Each of the three projectors on a moving simulator stands on a tilt mount whose top flange, 210 × 130 mm, is much smaller than the projector's 280 × 200 mm plastic base, and this piece supports the base between them. Four M4 screws come up through the flange into the projector on a rectangle of 190 × 110 mm about the common centre. The projector weighs 2.9 kg, may see twice its weight in motion, and breathes through vents in both sides from 10 to 38 mm above its base; nine are needed a year.

The plastic base needs support out to its sides without losing height or air. A tray of 2 mm 5052-H32 does that, laser-cut, folded on the brake and painted. Its flat is 290 mm wide, a little more than the projector, and 170 mm deep.

Beyond the flange the sheet would be a floppy strip, so each side has a 55 mm wing folded at 50 degrees, which stiffens it from front to back. The wings turn down, 42 mm or so, because upward ones would stand in front of the vents. They begin 145 mm from the centre, well outside the flange's 105. Four 4.5 mm holes let the mount's own screws clamp the tray, so it needs none of its own. The load of 2 × 2.9 × 9.8 = 57 N is small.

CAD program (CadQuery, mm):

```python
"""Cradle."""

import math
import cadquery as cq

EDGE_BREAK = 0.3  # on the cut edges of plates that a hand or a cable meets
CLEAR = {3: 3.4, 4: 4.5, 5: 5.5, 6: 6.6, 8: 9, 10: 11, 16: 17.5}
PROJECTOR_SCREWS = (190, 110)
CRADLE_WIDE = 290
CRADLE_DEEP = 170
CRADLE_THICK = 2
WING = 55
WING_ANGLE = 50


def sin(a):
    return math.sin(math.radians(a))


def cos(a):
    return math.cos(math.radians(a))


def cut_edges(sheet, thick):
    """Where the cut faces of a sheet meet its two sides."""
    return sheet.faces("<X or >X or <Y or >Y").edges().filter(lambda e: abs(e.Length() - thick) > 0.01)


z, tip = CRADLE_THICK / 2, (CRADLE_WIDE / 2 + WING * cos(WING_ANGLE), CRADLE_THICK / 2 - WING * sin(WING_ANGLE))
miter = z * math.tan(math.radians(WING_ANGLE / 2))
right = [
    (CRADLE_WIDE / 2 + miter, CRADLE_THICK),
    (tip[0] + z * sin(WING_ANGLE), tip[1] + z * cos(WING_ANGLE)),
    (tip[0] - z * sin(WING_ANGLE), tip[1] - z * cos(WING_ANGLE)),
    (CRADLE_WIDE / 2 - miter, 0),
]
left = [(-x, y) for x, y in reversed(right)]

sheet = (
    cq.Workplane("XZ")
    .polyline(right + left)
    .close()
    .extrude(CRADLE_DEEP / 2, both=True)
    # the inside of the bends, then the outside
    .edges("|Y").edges(">>Z[-2]").fillet(CRADLE_THICK)
    .edges("|Y").edges(">Z").fillet(2 * CRADLE_THICK)
)
sheet = cut_edges(sheet, CRADLE_THICK).chamfer(EDGE_BREAK)

screws = (
    cq.Workplane("XY")
    .rarray(*PROJECTOR_SCREWS, 2, 2)
    .circle(CLEAR[4] / 2)
    .extrude(1.5 * CRADLE_THICK, both=True)
)

result = sheet.cut(screws)
```
